We need the adjustable link between the hand crank and the fork that moves the blades of a disconnector, one per switch, 6,000 a year.

Start from the crank pin. It is 7 mm in diameter and runs between two plates 8.5 mm apart. The fork's bridge is 6 mm thick with an 8.4 mm hole. Its near face is 70.8 mm from the pin when the cabinet's front stands at 285 mm and 80.7 mm at 295 mm. The fitter sets the length on site, and it must then hold in both directions.

At one end of the travel the crank's 8 mm pivot pin comes close: its centre is then 21 mm along from the crank pin and 9 mm to the side of your axis. End within 110 mm of the crank pin, to keep clear of the live blade.

Dry contacts can put 2,450 N through the link, push or pull. It works in a closed indoor cabinet, and its joint is greased.

Push, pull and 10 mm of adjustment suit a plain M8 rod with an eye at one end and two nuts clamping the fork's bridge at the other. It is cut from 8 mm S235 wire, which passes between the crank plates with 0.25 mm each side.

The end is pressed flat to 15.7 x 3.2 mm, so the eye needs no weld or separate piece. Its 7.2 mm hole leaves 27 mm²: 2,450/27 = 91 MPa, well under the yield of 235. The thread carries 2,450/36.6 = 67 MPa.

The flat is kept short because of the pivot pin, which leaves only 9 - 4 = 5 mm beside the axis. The flat's half width of 7.8 mm would strike it. The rod is round again 18.6 mm from the crank pin, and passes with 1 mm to spare.

It ends 99 mm from the crank pin, within the 110 allowed. With the front at 295 mm, the bridge's far face is at 86.7 mm, which leaves 12.3 mm for a locknut. It needs 12: an M8 locknut with a nylon ring is up to 9.5 mm high, and the thread should stand out of it by two pitches, 2.5 mm, for the ring to grip fully. A rod of 105 mm instead of 108 would leave only 9.3 mm, which is 2.7 mm short. The thread is 60 mm long. Zinc plated.

CAD program (CadQuery, mm):

```python
"""Rod."""

import cadquery as cq

ROD_L = 108  # the thread stands out of the locknut even with the front at 295
ROD_D = 8
EYE_L, EYE_END, EYE_HOLE = 18, 9, 7.2  # the rod's eye

flat, blend = EYE_END - EYE_L, 1.2 * ROD_D

# the end is pressed flat
eye = cq.Workplane("YZ", origin=(flat, 0, 0)).rect(1.96 * ROD_D, 0.4 * ROD_D).extrude(EYE_L)
shank = (
    cq.Workplane("YZ", origin=(flat - blend, 0, 0))
    .circle(ROD_D / 2)
    .extrude(EYE_L + blend - ROD_L)
)
rod = (
    cq.Workplane("YZ", origin=(flat, 0, 0))
    .rect(1.96 * ROD_D, 0.4 * ROD_D)
    .workplane(offset=-blend)
    .circle(ROD_D / 2)
    .loft()
    .union(eye)
    .union(shank)
    .cut(cq.Workplane("XY").circle(EYE_HOLE / 2).extrude(ROD_D, both=True))
)

result = rod
```
